A pool robot scrubs tile, concrete and liner with two turning brushes in line. Each has a replaceable cover on a hard core. Datum: the robot's centre plane, on the brush axis; x outward, mm.

- Core: 40 across at x 70, narrowing to 38.6 at its ends, x 4.9 and 133.8. Four lengthwise ribs, 4.2 wide and 0.9 proud at x 70, 3 wide and 1 proud at the ends, stand at 90°.
- Neighbours at the ends: a disc up to x 4.65 and a fixed sleeve from x 134.5.
- Floor: 39.7 below the axis; it must be touched lightly.
- Ceiling: 43.3 above the axis.
- Motion: 110 rpm both ways, 0.3 N m, while the robot travels at 0.19 m/s.
- Chlorine and salt; it must not scratch a liner.
- 60,000 a year, two per robot.

A liner must not be scratched, so the blades are soft TPE. Sleeve and blades are one injection moulding, formed round a mandrel by four jaws; the blades bend out of them.

The sleeve's bore is 38.6 mm. With its seam open it wraps round the core from the side, as the disc and the fixed sleeve leave no way over the ends; closed, it is tightest in the middle, where the core is 40 mm. Four grooves fit the core's ribs and carry the torque. The sleeve is split along one seam, and four arrow-headed tabs hold it closed there. No mould can form these tabs in place, through their slots: each 12 mm head would lock the steel into its 7 mm slot. So they stand upright on their edge, 2 mm clear of the lip. A lengthwise fin on the mandrel fills this gap, and two jaws meet at it: one forms the tabs' outline, the other the slots, and each draws off sideways from the fin. A tab is 13 mm long: 6 mm of neck for the bend, the seam and the lip, 3 mm of head, and 4 mm to grip. On fitting it is bent over, and its head, folded in two to 6 x 4 mm, is pulled with pliers through the slot, which is 7 x 4.5 mm.

The blades are 2 mm thick and reach 40.4 mm from the axis as moulded. On the core they keep this reach at the ends; in the middle, where the core's radius is 0.7 mm over the bore's, they reach 41.1 mm. So they press 0.7 mm into the floor at the ends and 1.4 mm in the middle, and clear the ceiling by at least 2.2 mm. Their tips move at 0.47 m/s, about 2.5 times the travel speed, so they scrub instead of rolling.

Sixteen rows of blades up to 44 mm long step sideways by 5 mm from row to row, so the gaps in one row are swept by others.

The part in build123d (millimetres):

```python
"""Brush mat, drawn as moulded, with its tabs upright. z is the brief's x: along the brush axis, outward from the robot's centre plane. Wraps round the core: four tabs of one edge are pulled through slots in the other edge's lip."""

from build123d import *

BRUSH_R, MAT_R, CORE_R, MAT_FROM, MAT_TO = 40.4, 22.5, 20, 5.5, 133
BLADE_ROWS, BLADE_LONG, BLADE_STEP, BLADE_SHIFT, BLADE_T = 16, 44, 58, 5, 2
MAT_SEAM, MAT_TABS, TAB_W, TAB_GAP = 45, (19, 45, 90, 120), 5, 1
SEAM_GAP, TAB_NECK, TAB_HEAD, TAB_GRIP = 2, 6, 3, 4  # a fin on the mandrel fills the seam; a tab's neck spans its bend, the seam and the lip
MAT_KEYS = 4
ALONG_X = {1: (0, 90, 0), -1: (0, -90, 0)}
CUT = Mode.SUBTRACT


def turned(*profile):
    """The body of a (radius, height) profile round z."""
    with BuildPart() as body:
        with BuildSketch(Plane.XZ):
            Polygon(*profile, align=None)
        revolve(axis=Axis.Z)
    return body.part


def prism(plane, corners, start, end, r=0):
    """The body of an outline on a plane, between two distances along the plane's normal."""
    with BuildPart() as body:
        with BuildSketch(plane.offset(start)) as outline:
            Polygon(*corners, align=None)
            if r:
                fillet(outline.vertices(), r)
        extrude(amount=end - start, dir=plane.z_dir)
    return body.part


def box(x0, x1, y0, y1, z0, z1):
    return Solid.make_box(abs(x1 - x0), abs(y1 - y0), abs(z1 - z0), Plane((min(x0, x1), min(y0, y1), min(z0, z1))))


def blade_spans(row):
    """Where the blades of one row begin and end: the rows step sideways and back, as chevrons."""
    shift = BLADE_SHIFT * abs(row - BLADE_ROWS / 2)
    spans = [(max(start, MAT_FROM), min(start + BLADE_LONG, MAT_TO)) for k in range(-1, 3) for start in [shift - 3 + k * BLADE_STEP]]
    return [(a, b) for a, b in spans if b - a > 7]


lip, slit, slot_top = BLADE_T / 2, BLADE_T / 2 + SEAM_GAP, MAT_R + 2 * BLADE_T + 0.5  # a slot passes a head that is folded in two
neck = MAT_R + TAB_NECK
tab_side = [(MAT_R - 2, TAB_W / 2), (neck, TAB_W / 2), (neck, TAB_W + 1), (neck + 1, TAB_W + 1), (neck + TAB_HEAD, TAB_W / 2), (neck + TAB_HEAD + TAB_GRIP, TAB_W / 2)]  # radius, half width
row_turn = lambda row: Rot(0, 0, MAT_SEAM + row * 360 / BLADE_ROWS)
with BuildPart() as slots:
    add(box(CORE_R - 2, MAT_R + 1, -slit, -lip, 0, 2 * MAT_TO))
    for z in MAT_TABS:
        add(box(MAT_R, slot_top, -slit, slit, z - TAB_W / 2 - TAB_GAP, z + TAB_W / 2 + TAB_GAP))
with BuildPart() as tabs:
    for z in MAT_TABS:
        add(prism(Plane.XZ, [(x, z - v) for x, v in tab_side] + [(x, z + v) for x, v in tab_side[::-1]], slit, slit + BLADE_T))
with BuildPart() as mat:
    add(turned((CORE_R - 0.7, MAT_FROM), (MAT_R, MAT_FROM), (MAT_R, MAT_TO), (CORE_R - 0.7, MAT_TO)))
    with PolarLocations(CORE_R - 0.4, MAT_KEYS):
        Box(2.4, 4, 2 * MAT_TO + 2, mode=CUT)
    blades = [row_turn(0) * box(MAT_R - 1, slot_top + 3, -lip, lip, MAT_FROM, MAT_TO)]
    for row in range(BLADE_ROWS):
        for a, b in blade_spans(row):
            blades.append(row_turn(row) * prism(Plane.XZ, [(MAT_R - 1, a), (BRUSH_R - 1.5, a), (BRUSH_R, a + 1.5), (BRUSH_R, b - 1.5), (BRUSH_R - 1.5, b), (MAT_R - 1, b)], -lip, lip))
    add(blades)
    add(row_turn(0) * slots.part, mode=CUT)
    add(row_turn(0) * tabs.part)
    for row, heights in ((7.5, (15, 74, 121)), (-1.5, (27, 85))):
        with Locations(*[row_turn(row) * Location((CORE_R - 2, 0, z), ALONG_X[1]) for z in heights]):
            Cylinder(1.8, 6, align=(Align.CENTER, Align.CENTER, Align.MIN), mode=CUT)

result = mat.part
```
